In a robot's forearm this belt wheel turns a hollow shaft at half the speed of its motor, whose pulley has 32 teeth of the 8M profile and a flange on its rear side. Peak torque on the wheel is 50 Nm. Distances run from the rear face of a bulkhead, 22 mm thick. The 20 mm belt runs 7 to 27 mm behind it, in a chamber of 90 mm radius, and another pulley turns 29 mm behind it. A 75 × 95 × 10 bearing sits 2 to 12 mm ahead of the face and carries the wheel. The shaft, 60 mm with 58 involute teeth of module 1 and 20° pressure angle, begins 19 mm ahead and must be free to slide. A 50 × 72 × 12 bearing for a second shaft sits inside the wheel, 16 to 28 mm behind the face. Sixty a year.

Half speed means 64 teeth, which makes the wheel 161.6 mm across. It carries two bearings and a spline as well as the belt, so it is one piece of C45 steel: turned, its grooves milled, its spline broached. Journal and bearing seat are ground in one holding, so that the two shafts run true to each other.

The toothed face is 22 mm wide for the 20 mm belt. A single 168 mm flange at the front is enough, since the motor's pulley guides the other edge.

From there a hub passes through the bulkhead. An 81 mm shoulder locates the 75 mm bearing, and the hub ends 43 mm ahead of the face, which gives 24 mm of spline engagement. Between spline and journal 7.5 mm of steel remain. The rear is bored to 72.02 mm for the inner bearing, whose outer ring slides.

CAD program (CadQuery, mm):

```python
"""Wheel 4. It turns about z, which points forward; the bulkhead's rear face lies at z = -151."""

import math
import cadquery as cq

SNUG = 0.012  # interference of a bearing's tight ring: on a k5 journal, in an N7 seat
SLIP = 0.02  # play of its other ring, so that the fits leave the balls their clearance
SPLINE_PLAY = 0.03  # between the flanks of a sliding spline
EDGE = 1  # chamfer on turned edges


def polar(radius, angle):
    return radius * math.cos(math.radians(angle)), radius * math.sin(math.radians(angle))


PLATE_HOLE = 62
BELT_PITCH = 8
PITCH_LINE = 0.686
PULLEY_FACE = 22
GROOVE_R, GROOVE_DEPTH, GROOVE_TIP, GROOVE_FLARE = 2.7, 3.6, 0.9, 0.05  # its groove: round bottom, flared flanks, round tips
WHEEL4_TEETH = 64
WHEEL4_D = round(WHEEL4_TEETH * BELT_PITCH / math.pi - 2 * PITCH_LINE, 2)
WHEEL4_FLANGE = 168
WHEEL4_X = -179
FLANGE_T = 1.5
WHEEL4_BEARING, PULLEY_BEARING = (75, 95, 10), (50, 72, 12)
BULKHEAD_X = -151
SHAFT4_X = -132
SPLINE_MODULE, SPLINE_TEETH, SPLINE_BACKLASH = 1, 58, 0.08
SPLINE_ENGAGED = 24
SPLINE4_BORE = 56.5
WHEEL4_FRONT = WHEEL4_X + PULLEY_FACE
WHEEL4_BEARING_X = BULKHEAD_X + 2
WHEEL4_END = SHAFT4_X + SPLINE_ENGAGED


def blank():
    """The turned piece, every edge broken."""
    rim, flange = WHEEL4_D / 2, WHEEL4_FLANGE / 2
    shoulder, journal = WHEEL4_BEARING[0] / 2 + 3, (WHEEL4_BEARING[0] + SNUG) / 2
    seat, relief, bore = (PULLEY_BEARING[1] + SLIP) / 2, PLATE_HOLE / 2 + 2, SPLINE4_BORE / 2
    flange_end = WHEEL4_FRONT + FLANGE_T
    seat_end = WHEEL4_X + PULLEY_BEARING[2]
    relief_end = seat_end + 2
    flange_edge, relief_edge = FLANGE_T / 2.5, 2 / 2.5  # smaller on the short steps
    points = [
        (seat + EDGE, WHEEL4_X),
        (rim - EDGE, WHEEL4_X),
        (rim, WHEEL4_X + EDGE),
        (rim, WHEEL4_FRONT),
        (flange - flange_edge, WHEEL4_FRONT),
        (flange, WHEEL4_FRONT + flange_edge),
        (flange, flange_end - flange_edge),
        (flange - flange_edge, flange_end),
        (shoulder, flange_end),
        (shoulder, WHEEL4_BEARING_X - EDGE),
        (shoulder - EDGE, WHEEL4_BEARING_X),
        (journal, WHEEL4_BEARING_X),
        (journal, WHEEL4_END - EDGE),
        (journal - EDGE, WHEEL4_END),
        (bore + EDGE, WHEEL4_END),
        (bore, WHEEL4_END - EDGE),
        (bore, relief_end + EDGE),
        (bore + EDGE, relief_end),
        (relief, relief_end),
        (relief, seat_end + relief_edge),
        (relief + relief_edge, seat_end),
        (seat, seat_end),
        (seat, WHEEL4_X + EDGE),
    ]
    return cq.Workplane("XZ").polyline(points).close().revolve(360, (0, 0, 0), (0, 1, 0))


def groove(d):
    """A belt groove on the +x side of a pulley; it closes in the air outside the tips."""
    across = GROOVE_R + GROOVE_TIP + GROOVE_FLARE
    tip = math.sqrt((d / 2 - GROOVE_TIP + GROOVE_FLARE) ** 2 - across**2)
    bottom = d / 2 - GROOVE_DEPTH + GROOVE_R
    air = tip + GROOVE_TIP + 1
    # where the straight flank touches both arcs
    angle = math.degrees(math.atan2(across, tip - bottom) + math.acos((GROOVE_R + GROOVE_TIP) / math.hypot(tip - bottom, across)))
    x, y = polar(GROOVE_R, angle)
    (x0, y0), (x1, y1) = polar(GROOVE_TIP, angle), polar(GROOVE_TIP, (angle + 180) / 2)
    return (
        cq.Workplane("XY", origin=(0, 0, WHEEL4_X))
        .moveTo(bottom + x, y)
        .threePointArc((bottom - GROOVE_R, 0), (bottom + x, -y))
        .lineTo(tip - x0, -across + y0)
        .threePointArc((tip - x1, -across + y1), (tip + GROOVE_TIP, -across))
        .lineTo(air, -across)
        .lineTo(air, across)
        .lineTo(tip + GROOVE_TIP, across)
        .threePointArc((tip - x1, across - y1), (tip - x0, across - y0))
        .close()
        .extrude(PULLEY_FACE)
    )


def spline_tooth():
    """An involute tooth of 20 degrees on +x, as the hub is broached to it."""
    pressure = math.radians(20)
    pitch_r = SPLINE_MODULE * SPLINE_TEETH / 2
    root, tip = pitch_r - 1.25 * SPLINE_MODULE, pitch_r + SPLINE_MODULE
    base = pitch_r * math.cos(pressure)
    backlash = SPLINE_BACKLASH - SPLINE_PLAY

    def involute(a):
        return math.tan(a) - a

    def half_angle(r):
        """Half a tooth's thickness at radius r, in degrees."""
        return math.degrees((math.pi * SPLINE_MODULE / 2 - backlash) / (2 * pitch_r) + involute(pressure) - involute(math.acos(base / r)))

    flank = [(r, half_angle(r)) for r in (root + (tip - root) * (k / 4) ** 2 for k in range(5))]
    rising, falling = ([polar(r, side * half) for r, half in flank] for side in (-1, 1))
    return (
        cq.Workplane("XY", origin=(0, 0, WHEEL4_X - 1))
        .moveTo(*rising[0])
        .spline(rising[1:], includeCurrent=True)
        .lineTo(*falling[-1])
        .spline(falling[-2::-1], includeCurrent=True)
        .close()
        .extrude(WHEEL4_END - WHEEL4_X + 2)
    )


def around(tool, count):
    """The tool repeated about z."""
    return cq.Workplane("XY").polarArray(0, 0, 360, count).eachpoint(lambda loc: tool.val().moved(loc))


pulley = blank()
pulley = pulley.cut(around(groove(WHEEL4_D), WHEEL4_TEETH))
pulley = pulley.cut(around(spline_tooth(), SPLINE_TEETH))

result = pulley
```
